A drone's battery slides forward under the body plate until it meets this stop; a strap then pulls it tight from behind. Positions are from the seated pack's front face and the plate's underside.

- Pack: 163 mm wide, its top 4 mm below the plate, with edges rounded to 5 mm.
- A rubber strip 120 x 15 mm and 3 mm thick goes between pack and stop, its middle 16.5 mm below the plate.
- Two M4 studs hang from the plate, 19 mm ahead of the pack and 90 mm apart.
- Strap and a 2.5 g stop together push forward with 313 N.
- The pack is changed many times a day, in wet and dusty conditions.

One per aircraft, 300 a year.

A bent angle is the simplest piece that hangs from two studs and presents a flat face to the pack. It is laser-cut from 3 mm 5052-H32, which bends without cracking at a 4 mm inside radius, then anodised.

It is 120 mm wide to back the whole rubber strip. The face hangs 26 mm below the plate, so it overlaps the pack by 22 mm, well past its rounded edge.

The push bends the angle with 313 × 16.5 mm = 5.2 N m. On a section of 120 × 3 mm that is 29 MPa, against a yield of 193 MPa. The stress is higher close to the nuts.

The foot runs forward, away from the pack, and ends 8 mm beyond the studs. Levered on that end, each stud sees 313 × 16.5 / 8 / 2 = 320 N. The holes are 4.5 mm, and free corners are rounded to 3 mm.

CAD program (CadQuery, mm):

```python
"""Battery stop."""

import cadquery as cq

ANGLE_T, ANGLE_R, ANGLE_FOOT, ANGLE_HOLE_X, ANGLE_CORNER = 3, 4, 24, 16, 3  # sheet, inside bend radius, foot's length, holes' distance from the face toward the pack, corner radius
ANGLE_CLEAR = 4.5
BATTERY_STOP = (120, 26, 90)  # width, depth and the pitch of its studs


def plate_angle(width, depth, pitch):
    """Its foot lies under z = 0 and runs toward +x; its leg hangs down, with the face toward the pack at x = 0."""
    return (
        cq.Workplane("XZ")
        .polyline([(0, 0), (0, -depth), (ANGLE_T, -depth), (ANGLE_T, -ANGLE_T), (ANGLE_FOOT, -ANGLE_T), (ANGLE_FOOT, 0)])
        .close()
        .extrude(width / 2, both=True)
        .edges(cq.selectors.NearestToPointSelector((ANGLE_T, 0, -ANGLE_T)))
        .fillet(ANGLE_R)
        .edges(cq.selectors.NearestToPointSelector((0, 0, 0)))
        .fillet(ANGLE_R + ANGLE_T)
        .edges("(|Z and >X) or (|X and <Z)")
        .fillet(ANGLE_CORNER)
        .copyWorkplane(cq.Workplane("XY"))
        .pushPoints([(ANGLE_HOLE_X, -pitch / 2), (ANGLE_HOLE_X, pitch / 2)])
        .hole(ANGLE_CLEAR)
    )


result = plate_angle(*BATTERY_STOP)
```
